When a withdrawable breaker is wound 200 mm into its cabinet, a body on each of its flanks has to work the linkage that lifts the safety shutters. With x from the truck's middle, y back from its front beam (the way in) and z up from the wheel flanges, each flank offers two M8 threaded bosses with their faces at x 299, at y 276 and 346 and z 101; the linkage calls for a body from z 80 to z 154 that stands out to x 322 and leads at y 446.5. The linkage's force is not known and has to be tried in a cabinet; the truck works indoors, and two on each make 3,000 a year.

A tall, shallow body that stands out 23 mm from its bosses suits a folded channel. I cut it from 3 mm S235 and bend it, with a web 74 mm high and 180 mm long, and the two flanges make it stiff without added ribs.

At the leading end both flanges turn inward at a right angle, each to 1 mm from the channel's middle. That gives the linkage a flat face there, and not the 3 mm edge of a sheet: at y 446.5 the two faces fill z 86 to 148 but for a 2 mm slit. Turned outward, they would lie at z 64.5 to 77 and z 157 to 169.5, wholly outside the z 80 to 154 that the linkage calls for, and between them the channel's end would be open. The tips of these faces are rounded to only 1 mm, since 4 mm would open the slit to 10 mm at its outer edge. The flanges' corners at the other end are cut back by 18 x 14 mm.

One shape serves both flanks, turned over. The bosses lie 16 mm below the channel's middle, so I put 9 mm holes at 16 mm above and below it. Each ramp has four holes and uses two. That saves a second part number at 3,000 a year.

The surface is yellow zinc. Whether the shape lifts the shutters smoothly must be tested in the cabinet. The same test must read the linkage's force: each flat face is held only at its bend, and pushed at its tip it starts to yield the flange just behind that bend at about 170 N (17 x 3² / 6 mm³ x 235 MPa / 34.5 mm). If the linkage pushes harder, the slit is to be welded shut.

The model, in CadQuery:

```python
"""Ramp. Lifts the cabinet's shutter; turned over, it serves the other side.

Here x runs back from the truck's y 255, z runs out from the bosses' faces at x 299, and y = 0 is the channel's middle, at the truck's z 117.
"""

import cadquery as cq

RAMP_Y = 255
RAMP_T = 3
RAMP_LENGTH = 180
RAMP_H = 74
RAMP_FLANGE = 23
RAMP_HOLES_Y, RAMP_HOLE_DZ = (276, 346), 16

edge, web = (RAMP_H - RAMP_T) / 2, RAMP_T / 2

ramp = (
    cq.Workplane("XY")
    .box(RAMP_LENGTH, RAMP_H, RAMP_FLANGE, centered=(False, True, False))
    .edges("|X and <Z")
    .fillet(2 * RAMP_T)
)
channel = (
    cq.Workplane("XY", origin=(0, 0, RAMP_T))
    .box(RAMP_LENGTH, RAMP_H - 2 * RAMP_T, RAMP_FLANGE - RAMP_T, centered=(False, True, False))
    .edges("|X and <Z")
    .fillet(RAMP_T)
)
ramp = ramp.cut(channel)

inner, outer = RAMP_LENGTH + 10 - web, RAMP_LENGTH + 10 + web
bend_x, bend_y = inner - RAMP_T, edge - web - RAMP_T
tip = 1  # half the slit between the two ears
# The ears turn inward, so that the linkage meets their flat faces
ear = (
    cq.Workplane("XY", origin=(0, 0, 2 * RAMP_T))
    .moveTo(RAMP_LENGTH, edge + web)
    .lineTo(bend_x, edge + web)
    .tangentArcPoint((outer, bend_y), relative=False)
    .lineTo(outer, tip)
    .lineTo(inner, tip)
    .lineTo(inner, bend_y)
    .tangentArcPoint((bend_x, edge - web), relative=False)
    .lineTo(RAMP_LENGTH, edge - web)
    .close()
    .extrude(RAMP_FLANGE - 2 * RAMP_T)
    .edges("|X and <Y")
    .fillet(1)
)
ramp = ramp.union(ear).union(ear.mirror("XZ"))

slope = (
    cq.Workplane("XZ")
    .polyline([(0, 9), (18, RAMP_FLANGE), (0, RAMP_FLANGE)])
    .close()
    .extrude(RAMP_H, both=True)
)
holes = (
    cq.Workplane("XY")
    .pushPoints([(y - RAMP_Y, s * RAMP_HOLE_DZ) for y in RAMP_HOLES_Y for s in (-1, 1)])
    .circle(9 / 2)
    .extrude(RAMP_T)
)

result = ramp.cut(slope).cut(holes)
```
